A wheel motor's fixed shaft lies in a groove across the underside of a 30 mm wide arm, and this piece holds it there from below. The shaft is 14.8 mm in diameter with two flats 13 mm apart; its upper flat bears on the groove and its lower flat stands 2.5 mm below the arm's underside, where four M5 threads sit 9 mm either side of the arm's centre and 14 mm either side of the shaft's axis. The motor twists the shaft with up to 9 N m, and the wheel bends it with about 10 N m. The piece must pass a floor opening 46 mm long across the shaft's axis, and 600 are needed a year.

Clamping on the flat is what stops the shaft turning, so the cap has to press on the shaft and never on the arm. A flat plate does that: the shaft's 2.5 mm stand-off keeps it clear of the arm.

It is 30 mm wide like the arm and 40 mm long, which passes the 46 mm opening. I saw it from 6061-T6 flat bar and drill four 5.5 mm holes over the arm's threads.

Thickness follows from the screws. At 2 N m each pulls about 2 kN, 8 kN together. The flat is 7.1 mm wide, so before the shaft could roll on its edge it would take 8,000 N x 3.5 mm = 28 N m, three times the motor's peak.

The same pull bends the cap over the shaft with about 49 N m. At 8 mm thick that is 153 MPa, against a yield of 240. At 6 mm it would be 272 MPa and the cap would stay bent.

CAD program (CadQuery, mm):

```python
"""Axle cap. Presses on the shaft's lower flat and stays clear of the arm; its screws take 2 N m."""

import cadquery as cq


def grid(width, depth, x=0, y=0):
    return [(x + i * width / 2, y + j * depth / 2) for j in (-1, 1) for i in (1, -1)]


clear = {3: 3.4, 4: 4.5, 5: 5.5, 6: 6.6, 8: 9, 10: 10.5}
arm_w = 30
cap_length = 40
cap_t = 8
cap_screws = grid(18, 28)

cap = (
    cq.Workplane("XY", origin=(0, 0, -cap_t))
    .box(arm_w, cap_length, cap_t, centered=(True, True, False))
    .faces(">Z")
    .workplane()
    .pushPoints(cap_screws)
    .hole(clear[5])
)

result = cap
```
